The debris tube of a pool cleaner ends in a ring that holds the bag. Design that ring.

- Datum: the tube's top shoulder, 77.2 across, of PVC.
- Above it stands a spigot, 74.6 across and 9 high. On two opposite sides a slot enters from the top, 9.6 wide, and turns sideways under a roof at 3.25, for an 18° twist. The spigot's outside has a small upright notch above each roof, 1.15 in radius, 2.6 from the middle of the locked lug toward the slot's entry.
- The ring must come off by hand, because the body's cover lifts off over the tube through a 79 mm opening.
- The bag's collar is 68.6 across. Four lugs, 72.4 across and at 45° to the catches, rest at 14 above the datum. Two opposite spring catches, 12 wide and 70.6 across, hook in at 10.9. The collar must not turn.
- A full bag pulls with 23 N.
- Sun and chlorinated water; 100,000 a year.

The ring has two jobs, so it has two sets of features. Below, two lugs 8 wide enter the tube's slots, and a small upright rib above each clicks into its notch. At 23 N they bear on 2 × 8 × 1.3 mm, about 1 MPa.

Above, a ledge from 11 to 14 over the shoulder fills the space between the collar's lugs and its catches. Its 69.2 mm opening lets the collar through and gives each catch 0.7 of hold. Four short stops under the ledge stand beside the catches and keep the collar from turning. They reach in to 34.6 from the axis, flush with the ledge's edge, and so overlap the catches' 35.3 by nearly 0.7. Each has a flat side 6.8 from the catch's middle line, which leaves the catch 0.8 of play. The flat runs the way the catch springs, so a twist presses the catch against it and not inward. Round pegs, 2.4 across in the same place, would reach in only to 35.0 and overlap the catches by 0.3: a twist could push the sprung catches inward past them and on to the ledge's gaps, where the bag comes free.

I mould it in PVC like the tube, with the tool opening along the axis. The ledge would hide the bayonet lugs from the upper half, so it is interrupted by two 16 mm gaps, and steel reaches the lugs through them. The wall runs up to 32. One outside rib, 6 wide, stands 2.8 proud.

The part in build123d (millimetres):

```python
"""Mouth ring, upright about the tube's axis. The tube's top shoulder, the datum, lies at z = 248."""

import math
from build123d import *

DRAFT = 1.0  # degrees, on moulded walls
LEAN = math.tan(math.radians(DRAFT))
CORE_LEAN = 0.011  # 0.6 degrees, on long cores
TUBE_SEAM_Z, TUBE_TOP_Z = 248, 280
MOUTH_R, MOUTH_RIB, MOUTH_BAND = 39.2, (2.8, 6), (0.4, 2.6)  # band: how far it is set in, height
LEDGE_R, LEDGE_Z, LEDGE_GAP = 34.6, (259, 262), 16
BAYONET_R = 37.3
BAYONET_H = 9
LUG_W = 8
LUG_H = 3
DETENT_X = -2.6
LATCH_W = 14


def level(z):
    return Plane.XY.offset(z)


def outline(points, plane=Plane.XY):
    """A polygon; a corner (u, v, radius) is rounded."""
    with BuildSketch(plane) as sketch:
        corners = [p[:2] for p in points]
        area = sum(a[0] * b[1] - a[1] * b[0] for a, b in zip(corners, corners[1:] + corners[:1]))
        Polygon(*(corners if area > 0 else corners[::-1]), align=None)
        for u, v, radius in (p for p in points if len(p) == 3):
            fillet(sketch.vertices().sort_by_distance((u, v, 0))[0], radius)
    return sketch.sketch


def oblong(x0, x1, y0, y1, radius, plane=Plane.XY):
    return outline([(x0, y0, radius), (x1, y0, radius), (x1, y1, radius), (x0, y1, radius)], plane)


def turned(points, plane=Plane.XY):
    """The profile (radius, height) revolved about the plane's z."""
    with BuildPart() as solid:
        revolve(outline(points, Plane.XZ), Axis.Z)
    return solid.part.moved(plane.location)


def peg(x, y, z0, z1, d, lean=LEAN):
    """An upright boss or hole, d across at z0, that narrows toward z1."""
    return turned([(0, z0), (d / 2, z0), (d / 2 - lean * abs(z1 - z0), z1), (0, z1)], Plane((x, y, 0)))


def detent(side, radius, z0, z1):
    return peg(side * DETENT_X, side * (BAYONET_R + 0.45), z0, z1, 2 * radius)


def ledge_gaps():
    """Two channels down the mouth ring, through which the mould forms the bayonet's lugs."""
    z = TUBE_SEAM_Z + LUG_H
    with BuildPart() as gaps:
        add(peg(0, 0, TUBE_TOP_Z + 1, z, 2 * BAYONET_R + 1.5, CORE_LEAN))
        extrude(oblong(-LEDGE_GAP / 2, LEDGE_GAP / 2, -45, 45, 1, level(z)), TUBE_TOP_Z + 1 - z, taper=-DRAFT, mode=Mode.INTERSECT)
    return gaps.part


# The bag collar latches under its ledge, between flat-sided stops that keep it from turning
skirt, inner, (z0, z1), roof = BAYONET_R + 0.2, MOUTH_R - 2.7, LEDGE_Z, TUBE_SEAM_Z + BAYONET_H + 0.3
band, step = MOUTH_R - MOUTH_BAND[0], TUBE_SEAM_Z + MOUTH_BAND[1]
with BuildPart() as lugs:
    add(turned([(BAYONET_R - 1.3, TUBE_SEAM_Z + 0.3), (skirt + 0.6, TUBE_SEAM_Z + 0.3), (skirt + 0.6, TUBE_SEAM_Z + LUG_H), (BAYONET_R - 1.3, TUBE_SEAM_Z + LUG_H)]))
    extrude(oblong(-LUG_W / 2, LUG_W / 2, -45, 45, 1, level(TUBE_SEAM_Z)), LUG_H, mode=Mode.INTERSECT)
with BuildPart() as ring:
    add(turned([(skirt + 0.2, TUBE_SEAM_Z), (band - 0.3, TUBE_SEAM_Z), (band, TUBE_SEAM_Z + 0.4), (band, step), (MOUTH_R - 0.05, step + 0.2), (MOUTH_R + 0.27, TUBE_TOP_Z - 0.6), (MOUTH_R - 0.1, TUBE_TOP_Z), (inner + 0.8, TUBE_TOP_Z), (inner + 0.25, TUBE_TOP_Z - 0.6),
                (inner, z1), (LEDGE_R + 0.5, z1), (LEDGE_R, z1 - 0.6), (LEDGE_R, z0), (inner - 0.1, z0), (inner, roof), (skirt, roof)]))
    extrude(oblong(-MOUTH_R - MOUTH_RIB[0], 1 - MOUTH_R, -MOUTH_RIB[1] / 2, MOUTH_RIB[1] / 2, 1, level(TUBE_TOP_Z - 0.6)), step + 1 - TUBE_TOP_Z, taper=0.6)
    for x, y in ((1, 1), (1, -1), (-1, 1), (-1, -1)):  # the stops; their flat sides run the way the catches spring
        tip, root, near, far = LEDGE_R - 0.65, LEDGE_R + 1.7, LATCH_W / 2 - 0.2, LATCH_W / 2 + 2.2
        extrude(outline([(x * tip, y * near), (x * root, y * near), (x * root, y * far), (x * tip, y * far)], level(z0 + 1)), roof - z0 - 1, taper=DRAFT)
    add(ledge_gaps(), mode=Mode.SUBTRACT)
    add([lugs.part, *(detent(side, 0.97, TUBE_SEAM_Z + LUG_H - 1, roof) for side in (1, -1))])

result = ring.part
```
